- Part of the track tensioner on a stair climber: it sits inside the side plate and moves the idler wheel's axle bolt along a slot.
- Datum: the bolt's axis in mid-slot; "out" is along the slot, away from the machine.
- Axle bolt: M12, coming through the 4 mm side plate from outside and reaching 17.5 mm past its inner face. Nobody can hold a spanner inside.
- Slot: 12.5 mm wide, 8 mm of travel each way.
- Fixed lug on the plate: from 38 to 48 mm out, with a 9 mm hole parallel to the slot, 8 mm from the plate's inner face. An M8 × 30 cap screw pulls through it.
- Load: twice the belt's 150 N tension, so 300 N along the slot. The tightened bolt then clamps the setting.
- It must allow at least 5 mm of tightening from mid-slot.
- 600 a year; damp floors.

One block does two jobs: it is the nut for the axle bolt and the anchor for the adjusting screw. The screw in its lug stops it from turning, so the bolt can be tightened from outside alone.

I saw it from 25 × 16 mm flat bar, 46 mm long, then drill, tap and zinc-plate it. The belt's 300 N is little; the greater load is the M12 bolt's clamp, about 40 kN if an 8.8 bolt is fully tightened. 16 mm of thread in S235 strips only at about 110 kN, so S235 is ample. The 16 mm thickness gives the M12 bolt a full thread and puts the M8 hole, at mid-thickness, in line with the lug's.

The block reaches 32 mm out, which leaves 6 mm before it meets the lug. The M8 thread is 20 mm deep. In mid-slot the screw holds by 14 mm, and it has room to go 6 mm further. Its core hole ends 3.5 mm short of the M12 hole at full diameter, and the drill's point 1.5 mm short. Behind the bolt, 8 mm of metal remains.

The model, in build123d:

```python
"""Tension block."""

import functools
from build123d import *

PITCH = {3: 0.5, 4: 0.7, 5: 0.8, 6: 1, 8: 1.25, 10: 1.5, 12: 1.75, 16: 1.5}
RIGHT = Location(Plane.YZ)
UNDER = (Align.CENTER, Align.CENTER, Align.MAX)
piece = functools.cache


def drilled(diameter, depth):
    """A hole down from each of the current locations."""
    Cylinder(diameter / 2, depth, align=UNDER, mode=Mode.SUBTRACT)


def tapped(size, depth):
    """A blind thread down from each of the current locations, with the core drill's run-out under it."""
    drilled(size, depth)
    drilled(round(size - PITCH[size], 1), depth + 2 * PITCH[size])


TENSION_T, TENSION_END = 16, 32


@piece
def make_tension_block():
    with BuildPart() as block:
        with Locations((-14, 0, 0)):
            Box(14 + TENSION_END, 25, TENSION_T, align=(Align.MIN, Align.CENTER, Align.MIN))
        with Locations((0, 0, TENSION_T)):
            drilled(12, TENSION_T)
        with Locations(Pos(TENSION_END, 0, TENSION_T / 2) * RIGHT):
            tapped(8, 20)
    return block.part


result = make_tension_block()
```
